- Shaft on which a crawler's camera fork rolls endlessly, at 36°/s.
- Distances from the shaft's rear end: drive gear 3 to 15.5 mm, 17.03 mm bore, with an M3 set screw at 11.5; bearings (20 × 32 × 7) at 15.5 and 26; lip seal for a 22 mm shaft, 35 to 40.
- The fixed lamp plate ends at 40. The fork's seat, 44 mm across and 3 mm deep, has its floor at 45, an O-ring of 16 mm bore, and four M3 threads on a 34 mm circle.
- Cables with plugs of 10 × 4.2 mm must pass through the middle, and so must the housing's air. A 12 mm sleeve in the rear end turns a slip ring.
- The shaft goes in from the front, through bearings already fitted.
- Bending 3.1 N m, torque 1.5 N m at most. Sewage and grit reach the seal. 200 a year.

The plug settles the bore: 10 × 4.2 mm is 10.8 across its corners, so I take 12 mm, which also suits the slip ring's sleeve. Strength isn't the issue, as 3.1 N m on a 20/12 mm tube gives under 5 MPa.

Sewage at the lip calls for stainless, so it is turned from 304, with bearing seat and seal track ground. Grit calls for a hard track as well: 304 has about 200 HB, which is under 20 HRC, and a lip seal needs at least 45 HRC under it. So the 22 mm track gets hard chrome, which has over 60 HRC, at least 0.05 mm thick once ground to size. For that the track is first turned at least 0.1 mm under its finished diameter, and the bearing seat is masked in the bath. Diameters step up towards the front, so that the shaft slides in from there: 17 mm for the gear, 19.988 for the bearings, 22 for the seal. The step at 33 mm stops the front bearing, and the gear shuts in the rear one. A circlip groove behind the gear and a flat under its set screw hold it.

The flange is 43.94 mm across and 4 mm thick, which leaves 1 mm to the lamp plate. Its four holes are countersunk, because screw heads would rub there.

The model, in build123d:

```python
"""Spindle. Hollow roll shaft, which passes the slip ring's plugs and the head's air; Z points to the front, and the shaft's rear end lies at Z = 162."""

from math import cos, radians, sin
from build123d import *

CLEAR = {2: 2.4, 2.5: 2.9, 3: 3.4, 4: 4.5, 5: 5.5}
LEAD_IN = 0.5
G6 = -0.012
ROLL_GEAR_X = 165
SPINDLE_SEAT = 17
ROLL_BEARINGS, SPINDLE_REAR, SPINDLE_BORE, SPINDLE_PCD, ROLL_SET_X = (177.5, 188), 162, 12, 34, 173.5
SPINDLE_D = 20 + G6
FORK_REAR = 204
FORK_SEAT = 3
DOWN = (0, 0, -1)
ON_BASE = (Align.CENTER, Align.CENTER, Align.MIN)


def circle_of(pcd, count, start=45):
    return [(pcd / 2 * cos(radians(start + 360 * k / count)), pcd / 2 * sin(radians(start + 360 * k / count))) for k in range(count)]


def turn(profile, mode=Mode.ADD):
    """Revolves (radius, z) points about Z."""
    with BuildSketch(Plane.XZ) as section:
        Polygon(*profile, align=None)
    revolve(section.sketch, Axis.Z, mode=mode)


def drill(points, out, d, depth):
    """Holes into a face whose outward normal is out."""
    with Locations(*[Plane(p, z_dir=out).reverse() for p in points]):
        Cylinder(d / 2, depth, align=ON_BASE, mode=Mode.SUBTRACT)


def sink(points, out, top, d):
    """A 90 degree countersink from diameter top down to d."""
    with Locations(*[Plane(p, z_dir=out).reverse() for p in points]):
        Cone(top / 2, d / 2, (top - d) / 2, align=ON_BASE, mode=Mode.SUBTRACT)


def countersunk(points, out, m, depth):
    drill(points, out, CLEAR[m], depth)
    sink(points, out, 2.24 * m, CLEAR[m])  # ISO 10642


def level(points, z):
    return [(x, y, z) for x, y in points]


def flat_on(x, z0, z1):
    """Cuts away all beyond x, between two heights."""
    with Locations((x + 50, 0, z0)):
        Box(100, 100, z1 - z0, align=ON_BASE, mode=Mode.SUBTRACT)


r, bore, step, shoulder, flange = SPINDLE_SEAT / 2, SPINDLE_BORE / 2, ROLL_BEARINGS[0] + 0.2, ROLL_BEARINGS[1] + 7, FORK_REAR + FORK_SEAT
clip, journal = ROLL_GEAR_X - 1.15, SPINDLE_D / 2  # slides into two 6804
# The seal's track, of radius 11, is drawn as ground, over at least 0.05 of hard chrome
with BuildPart() as part:
    turn([(bore, SPINDLE_REAR + LEAD_IN), (bore + LEAD_IN, SPINDLE_REAR), (r - LEAD_IN, SPINDLE_REAR), (r, SPINDLE_REAR + LEAD_IN), (r, clip), (8.1, clip), (8.1, clip + 1.1), (r, clip + 1.1), (r, step),
          (9.5, step), (journal, step + 0.5), (journal, shoulder), (10.7, shoulder), (11, shoulder + 0.8), (11, flange - 4), (21.97, flange - 4), (21.97, flange - 0.4), (21.57, flange), (bore, flange)])
    flat_on(r - 0.8, ROLL_SET_X - 2.5, ROLL_SET_X + 2.5)
    countersunk(level(circle_of(SPINDLE_PCD, 4), flange - 4), DOWN, 3, 4)

result = part.part
```
